A surface vehicle with a mast needs reserve buoyancy high on its port side, to catch it when it rolls that way. At rest the float is dry; fully under, it should give at least 5 N.

It lies along the top edge of a panel 9.5 mm thick. Datum: the forward of two slots in that panel, with x running aft. The second slot is at x 92, and the panel ends at x 192. Its top edge is straight to x 83, then curves down, and lies 22 mm lower at x 176. Each slot is 11 mm long, 8 to 13 mm below the edge, and takes a cable tie 4.8 mm wide and 1.2 mm thick. The float comes off for diving, so it never sees depth.

Sun, salt and pool water, and knocks against pool walls. Ten a year.

Solid closed-cell foam of 60 kg/m³ keeps its lift when it is knocked or cut, which a hollow float would not. Since it never dives, so light a grade will do. A round body can be turned without tooling, which suits ten a year.

At 68 mm across and 192 mm long it holds about 0.64 litres: 0.64 x 0.94 x 9.81 = 5.9 N, for 39 g of weight up high. It reaches from 16 mm ahead of the first slot to 176 mm aft of it, short of the panel's end. It rests on the straight part of the edge; its last 93 mm stand clear above the falling part. The after end tapers to 26 mm.

Two grooves, 7.2 mm wide and 1.5 mm deep, lie 92 mm apart over the slots. Ties drawn tight in them stop the float from sliding along the edge.

CAD program (OpenSCAD, mm):

```openscad
// Side float. Its axis is z, which runs aft from the forward end, 16 mm ahead of the first slot.
// SIDE_FLOAT_X and SIDE_TIES_X are places along the vehicle, counted from its middle toward the bow.

$fn = 180;

SIDE_FLOAT_D = 68;
SIDE_FLOAT_L = 192;
SIDE_FLOAT_X = -20;
SIDE_TIES_X = [-128, -36];
FLOAT_GROOVE_W = 7.2;
FLOAT_GROOVE = 1.5;

ARC_STEPS = 24;

function xy(c) = [c[0], c[1]];
function unit(v) = v / norm(v);

// The arc of a given radius that rounds corner b of a clockwise outline, between a and c.
function arc(a, b, c, radius) =
    let (
        u = unit(a - b),
        v = unit(c - b),
        half = acos(u * v) / 2,
        centre = b + unit(u + v) * radius / sin(half),
        start = atan2(-u[0], u[1]),
        sweep = 180 - 2 * half
    )
    [for (i = [0 : ARC_STEPS])
        let (t = start - sweep * i / ARC_STEPS)
        centre + radius * [cos(t), sin(t)]];

// An outline through clockwise corners [r, z], or [r, z, radius] where they are rounded.
module outline(corners) {
    n = len(corners);
    polygon([
        for (i = [0 : n - 1])
            let (c = corners[i])
            each len(c) == 3
                ? arc(xy(corners[(i + n - 1) % n]), xy(c), xy(corners[(i + 1) % n]), c[2])
                : [c]
    ]);
}

module ring_groove(radii, z, width) {
    translate([radii[0], z - width / 2])
        square([radii[1] - radii[0], width]);
}

SIDE_FLOAT_SKIN = [
    [13, SIDE_FLOAT_L],
    [SIDE_FLOAT_D / 2, SIDE_FLOAT_L - 26, 16],
    [SIDE_FLOAT_D / 2, 0, 6]
];
SIDE_GROOVES = [for (x = SIDE_TIES_X) SIDE_FLOAT_X - x];

r = SIDE_FLOAT_D / 2;

rotate_extrude()
    difference() {
        outline([[0, SIDE_FLOAT_L], each SIDE_FLOAT_SKIN, [0, 0]]);
        for (z = SIDE_GROOVES)
            ring_groove([r - FLOAT_GROOVE, r + 1], z, FLOAT_GROOVE_W);
    }
```
